A hospital cabinet cart has doors on all four walls, and they latch at its corners. The upright at each corner is to be designed; 160 are needed a year.

Heights are from the post's lower end.
- The cabinet is 1,000 mm high over its floor and roof sheets, each 1.2 mm thick, which close the post's ends.
- Two 30 × 70 mm sills meet the two inner faces at the bottom, and two 30 × 30 mm heads at the top. All lie flush with the cabinet's outside.
- One latch bolt from each neighbouring door enters an inner face. It is 8 mm thick, 649 mm up and 21 mm in from the outside, and reaches 7 mm deep. Over those 7 mm its inward side is bevelled at 45°, which leaves 1 mm at the tip, on the side toward the outside.
- Staff grip the post to push the cart, with up to 250 N.
- The cart is wiped down wet.

Matching the sills and heads gives a 30 × 30 mm post, which is also a good size to grip. I take square tube with a 1.5 mm wall. Even if 250 N acts right at the latch holes, with no stiffness counted at the ends of the free 898 mm, the moment is 51 Nm and the stress about 50 MPa.

The tube is sawn to 997.6 mm, the cabinet's height less its two sheets. The sheets cover its open ends.

Each inner face has one 10 mm hole at 648.8 mm, which leaves an 8 mm bolt 1 mm all round. The bolt runs 21 mm behind the outside, so the hole sits 6 mm off the tube's middle, still on the flat part of the face. The tube is hollow behind it, so the bolt needs no separate keeper. The two bolts enter at the same height, and square ends would meet inside the post; their bevels keep them 7 mm apart.

The holes are drilled after welding, when the corners no longer move, and the post is powder-coated with the cabinet.

Water from wiping gets in at the latch holes. With no drain it would stand on the floor sheet, against steel that the powder doesn't reach. The lower end of one outer face therefore has a notch 8 mm wide and 5 mm high, milled before welding. It starts right at the sheet, so no lip holds water back, and the sills leave that face free. Neither weld nor sealant may close it. The inside stays bare and still gets wet, but the water runs out.

CAD program (build123d, mm):

```python
"""Corner post. The outer faces look toward +x and -y; the latches' bolts enter the other two."""

from build123d import *

HOOD_TOP = 380
DECK_H = 24
DECK_TOP = HOOD_TOP + DECK_H
PAD_H = 14
CART_TUBE = (40, 30, 2)
RIM_Z = DECK_TOP + PAD_H
CAB_Z = RIM_Z + CART_TUBE[1]
CAB_H = 1000
CAB_T = 1.2
BAR = 30
BAR_WALL = 1.5
POST_Z, POST_H = CAB_Z + CAB_T, CAB_H - 2 * CAB_T
LATCH_Z = CAB_Z + 650
LATCH_BOLT_DEPTH = 21
LATCH_KEEP = 10
DRAIN_W, DRAIN_H = 8, 5  # notch at the foot of one outer face; it stays open
AFT = (0, 1, 0)
RIGHT = (1, 0, 0)
LEFT = (-1, 0, 0)
CUT = Mode.SUBTRACT


def facing(point, direction):
    """A place whose z axis points that way."""
    return Location(Plane(point, z_dir=direction, x_dir=AFT if direction[0] else RIGHT))


def box_section(w, h, wall, plane=Plane.XY):
    with BuildSketch(plane) as section:
        RectangleRounded(w, h, 1.5 * wall)
        RectangleRounded(w - 2 * wall, h - 2 * wall, 0.5 * wall, mode=CUT)
    return section.sketch


inward = LATCH_BOLT_DEPTH - BAR / 2
with BuildPart() as part:
    extrude(box_section(BAR, BAR, BAR_WALL), POST_H)
    with Locations(facing((-BAR / 2, inward, LATCH_Z - POST_Z), LEFT), facing((-inward, BAR / 2, LATCH_Z - POST_Z), AFT)):
        Cylinder(LATCH_KEEP / 2, 2 * BAR_WALL + 1, mode=CUT)
    with Locations((BAR / 2, 0, 0)):
        Box(2 * BAR_WALL + 1, DRAIN_W, 2 * DRAIN_H, mode=CUT)  # its lower half is below the post

result = part.part
```
